A tracked mower carries each track 105 mm outside its side plate. Gussets on the plate's outer face, at y −336, −112 and 185, pass the track's twist inward. This member takes that twist along the plate to the cross tubes.

Requirements (y rearward, z above ground, mm):
- It lies against the plate's inner face and starts at the front cross tube's rear face, y −525; that tube is 50 high, centred at z 330.
- A middle tube of the same height meets it at y −180, ending 40 from the plate.
- Two lift bosses, Ø35.9, pass through at (−444, 334) and (10, 334), and end 46 inside the plate's inner face.
- A 16 mm hole in the plate at (−495, 318) must stay open.
- At the tubes' height a gearbox begins at y 244; the deck rises to z 292.
- Twist in a bump: 2.7 kN × 105 mm = 283 N m.
- 600 a year, outdoors.

Twist decides the section. A closed 40 × 50 × 1.5 mm tube has a torsion constant of 4 × 1867² × 1.5 / 174 = 120,000 mm⁴. The same wall as an open strip has 174 × 1.5³ / 3 = 196 mm⁴, so a folded channel would be some 600 times softer.

S235 rectangular tube is stock and welds to the plate and both tubes. Its 50 mm height matches theirs, and its 40 mm width fills the space up to the middle tube.

It is sawn to 755 mm, from y −525 to 230. That passes the gusset at y 185 and stops short of the gearbox.

Two 36 mm holes go through both walls, drilled in a jig so that the bosses line up. Each boss stands 6 mm proud of the inner wall, enough for a weld around it. The hole leaves only 3 mm of the wall's height above it, so that weld also has to close the section again. The 16 mm hole continues the plate's.

CAD program (CadQuery, mm):

```python
"""Sill. Takes the twist of the gussets to the cross tubes; the lift's bosses pass through it.
Here x runs rearward and z up from the tube's middle, which lies at y -147.5, z 330 on the mower"""

import cadquery as cq

SPARE_HOLE = (-495, 318)
SPARE_D = 16
CROSS_TUBE = (40, 50)
CROSS_WALL = 1.5
LADDER_Z = 330
CROSS_AT = ((-545, LADDER_Z), (440, 325))
SILL_Y = (CROSS_AT[0][0] + CROSS_TUBE[0] / 2, 230)
PIVOT_Y = (-444, 10)
PIVOT_Z = 334
BOSS_D = 36


def box_tube(size, wall, length):
    outer = cq.Workplane("XY").box(length, *size).edges("|X").fillet(1.5 * wall)
    bore = cq.Workplane("XY").box(length, size[0] - 2 * wall, size[1] - 2 * wall).edges("|X").fillet(wall / 2)
    return outer.cut(bore)


SILL_L, SILL_MIDDLE = SILL_Y[1] - SILL_Y[0], sum(SILL_Y) / 2
SILL_HOLES = [(d, (y - SILL_MIDDLE, z - LADDER_Z)) for d, (y, z) in ((SPARE_D, SPARE_HOLE), *((BOSS_D, (y, PIVOT_Z)) for y in PIVOT_Y))]

result = box_tube(CROSS_TUBE, CROSS_WALL, SILL_L)
for d, place in SILL_HOLES:
    result = result.cut(cq.Workplane("XZ").moveTo(*place).circle(d / 2).extrude(CROSS_TUBE[0], both=True))
```
